The rear wheel of each track is a free-running pair of halves, one on either side of the frame plate. A fixed axle, put in from the hull's side, has to hold both.

From the frame's middle, the same on both sides:
- frame seat to 10 mm, bore 15 mm;
- spacer, 20 mm outside, to 19 mm;
- double-row bearing 15 x 35 x 15.9 to 34.9 mm. Its circlip is 1.5 mm thick, lies right against the outer ring, and has lugs that reach in to 26 mm diameter.

On the outer side a 4.5 mm washer with a countersunk M6 screw closes the stack. The wheel's bore round the circlip is 35 mm; on both sides it ends 38 mm from the frame's middle, in the floor of an open dish 120 mm across.

Worst load is 1,090 N across the axle, possibly all on one half. It must be possible to hold the axle while the screw is tightened. Wet and mud; 120 a year.

Tightening one screw should lock both inner rings, both spacers and the frame into a solid stack. So the axle is a headed pin, turned from C45 and blackened. Its 14.98 mm stem ends at 34.6 mm, 0.3 mm short of the outer bearing's face, and the washer therefore presses on the ring and not on the axle. The end is tapped M6, 15 mm deep.

On the hull's side, the 28 mm head would foul the circlip's lugs if it sat on the bearing. A neck 20 mm across and 2 mm long holds it off: the neck touches only the inner ring, and the head clears the 1.5 mm circlip by 0.5 mm.

The head is 4 mm thick. Its outer 3 mm has two flats, 22 mm apart, for a crowfoot spanner that holds it from the hull's side.

With 1,090 N on one half, 17 mm from the frame's face, the stem bends with 18.5 N m, or 56 MPa.

CAD program (build123d, mm):

```python
"""Idler axle."""

import math
from functools import cache
from build123d import *

PITCH = {3: 0.5, 4: 0.7, 5: 0.8, 6: 1, 10: 1.5}
EDGE = 0.5  # lead-in chamfers
SLIP = 0.02  # off a shaft that is pushed into its bore by hand
IDLER_BEARING = (15, 35, 15.9)  # 3202-2RS
WHEEL_SEAT = 19
AXLE_D = 15
SPACER_D = 20
AXLE_HEAD_T = 4
IDLER_HEAD_D, IDLER_NECK, IDLER_FLATS = 28, 2, 22
END_THREAD = 15  # M6 in the ends of axles and pins
DRAW = 0.3  # a shaft ends this short of what its screw clamps


def tan(degrees):
    return math.tan(math.radians(degrees))


def turned(profile):
    """The half section of a turned piece, from (radius, z) corners."""
    with BuildSketch(Plane.XZ) as half:
        with BuildLine():
            Polyline(*profile, close=True)
        make_face()
    return half.sketch


@cache
def tapped(d, depth):
    """A blind tapped hole down from z = 0, with the drill's run-on and point."""
    core, bottom = (d - PITCH[d]) / 2, -depth - 3 * PITCH[d]
    with BuildPart() as hole:
        revolve(turned([(0, 0), (d / 2, 0), (d / 2, -depth), (core, -depth), (core, bottom), (0, bottom - core * tan(20))]), Axis.Z)
    return hole.part


def axle_profile(bearing, head_d, neck):
    grip, r = WHEEL_SEAT + bearing[2], (AXLE_D - SLIP) / 2
    under = -grip - neck
    head = [(head_d / 2, under), (SPACER_D / 2, under)] if neck else []
    return [(0, under - AXLE_HEAD_T), (head_d / 2 - EDGE, under - AXLE_HEAD_T), (head_d / 2, under - AXLE_HEAD_T + EDGE), *head, (SPACER_D / 2, -grip), (r, -grip),
            (r, grip - DRAW - EDGE), (r - EDGE, grip - DRAW), (0, grip - DRAW)]


def plain_axle(profile):
    with BuildPart() as axle:
        revolve(turned(profile), Axis.Z)
        with Locations((0, 0, profile[-1][1])):
            add(tapped(6, END_THREAD), mode=Mode.SUBTRACT)
    return axle.part


bearing = IDLER_BEARING
head_d = IDLER_HEAD_D
neck = IDLER_NECK
grip = Rectangle(IDLER_HEAD_D + 2, IDLER_FLATS)

profile = axle_profile(bearing, head_d, neck)
with BuildPart() as axle:
    add(plain_axle(profile))
    with BuildSketch(Plane.XY.offset(profile[0][1])):
        Circle(head_d)
        add(grip, mode=Mode.SUBTRACT)
    extrude(amount=AXLE_HEAD_T - 1, mode=Mode.SUBTRACT)

result = axle.part
```
